In a drinking fountain's cold tank, incoming water must give up its heat to refrigerant boiling in a coil outside the shell. This part carries the water along the inside of the shell before releasing it into the store. Heights are from the shell's lower rim.

- The shell is copper with a 111.3 mm bore. The outside coil covers heights 14 to 188 mm.
- The end heads reach into the shell, leaving 8 to 194 mm free.
- Water arrives at 14 mm through a 7.94 mm tube, running along the wall.
- Water must leave near the top, because the tap draws from the bottom.
- An 11.1 mm outlet tube and an 11.1 mm thermostat well stand upright, 40.6 mm from the axis on opposite sides. Both are to be brazed to this part.
- Duty: about 690 W; drinking water, up to 7 bar.
- 3,000 a year.

Heat has to cross from moving water into the shell, so the tube must touch the shell all the way round. I wind 9.525 × 0.75 mm copper tube to about 111.8 mm outside, 0.5 mm over the shell's bore, so that it still presses on the wall when fitted. The program shows it as fitted, at 111.3 mm. It is twisted smaller to go in, springs out against the wall and is furnace-brazed there.

It makes 10.5 turns between heights 14 and 188 mm, opposite the refrigerant coil. The pitch is 16.6 mm. That gives 3.36 m of tube and 0.085 m² of wetted inside surface, so 690 W is about 8 kW/m².

The tube's 8.03 mm bore accepts the 7.94 mm inlet directly. The upper end is simply left open and releases cooled water at the top of the store.

The turns' inner side lies 46.1 mm from the axis, where it touches the outlet tube and the thermostat well. Both ends of the winding clear the heads by 1.2 mm.

CAD program (FreeCAD, mm):

```python
"""Inner coil, as fitted. The shell's lower rim is at z = 50 and its axis at x = 86, y = 25."""

import math
import FreeCAD as App
import Part
from FreeCAD import Vector

WATER_D = 9.525
TUBE_WALL = 0.75
TANK = Vector(86, 25, 0)
TANK_D = 114.3
TANK_WALL = 1.5
INNER_R, INNER_LAP = (TANK_D - WATER_D) / 2 - TANK_WALL, 3  # the inner coil is twisted to go in, and springs out against the shell
EVAPORATOR_LOW, EVAPORATOR_HIGH = 64, 238  # heights of the winding's two ends, the same as the refrigerant coil's
TURNS = 10  # whole turns, with a half turn more to the far side


def winding():
    """The points that the tube is wound through, anticlockwise and upward."""
    steps = 12 * TURNS
    angle = 2 * math.pi * (TURNS + 0.5)
    return [
        TANK + Vector(
            INNER_R * math.cos(angle * k / steps),
            INNER_R * math.sin(angle * k / steps),
            EVAPORATOR_LOW + (EVAPORATOR_HIGH - EVAPORATOR_LOW) * k / steps,
        )
        for k in range(steps + 1)
    ]


def spline(points, tangents):
    """The cubic spline through evenly spaced points, with unit tangents at its two ends."""
    step = points[0].distanceToPoint(points[1])
    knots = [step * k for k in range(len(points))]
    mults = [4] + [1] * (len(points) - 2) + [4]
    head = [points[0], points[0] + tangents[0] * (step / 3)]
    tail = [points[-1] - tangents[1] * (step / 3), points[-1]]
    poles = points[1:-1]
    curve = Part.BSplineCurve()
    curve.buildFromPolesMultsKnots(head + poles + tail, mults, knots, False, 3)
    for _ in range(60):  # each pass moves the poles by what the curve still misses its points by
        poles = [
            pole + point - curve.value(knot)
            for pole, point, knot in zip(poles, points[1:-1], knots[1:-1])
        ]
        curve.buildFromPolesMultsKnots(head + poles + tail, mults, knots, False, 3)
    return curve


def ends(solid):
    """The flat ends of a swept rod, the lower one first."""
    flats = [face for face in solid.Faces if isinstance(face.Surface, Part.Plane)]
    return sorted(flats, key=lambda face: face.CenterOfMass.z)


before = TANK + Vector(INNER_R, -INNER_LAP, EVAPORATOR_LOW)
after = TANK + Vector(-INNER_R, -INNER_LAP, EVAPORATOR_HIGH)  # opens into the tank's top

points = winding()
tangents = [(points[0] - before).normalize(), (after - points[-1]).normalize()]
curve = spline(points, tangents)
helix = curve.toShape()
cuts = [
    curve.FirstParameter,
    *[helix.getParameterByLength(helix.Length * k / TURNS) for k in range(1, TURNS)],
    curve.LastParameter,
]
turns = [curve.toShape(low, high) for low, high in zip(cuts, cuts[1:])]
path = Part.Wire([Part.makeLine(before, points[0]), *turns, Part.makeLine(points[-1], after)])

outer, inner = [
    path.makePipeShell([Part.Wire(Part.makeCircle(radius, before, Vector(0, 1, 0)))], True, False)
    for radius in (WATER_D / 2, WATER_D / 2 - TUBE_WALL)
]
walls = [face for rod in (outer, inner) for face in rod.Faces if not isinstance(face.Surface, Part.Plane)]
start, end = [disc.cut(bore).Faces[0] for disc, bore in zip(ends(outer), ends(inner))]

skin = Part.makeCompound([start, end, *walls])
skin.sewShape()

result = Part.makeSolid(skin.Shells[0])
Part.show(result)
```
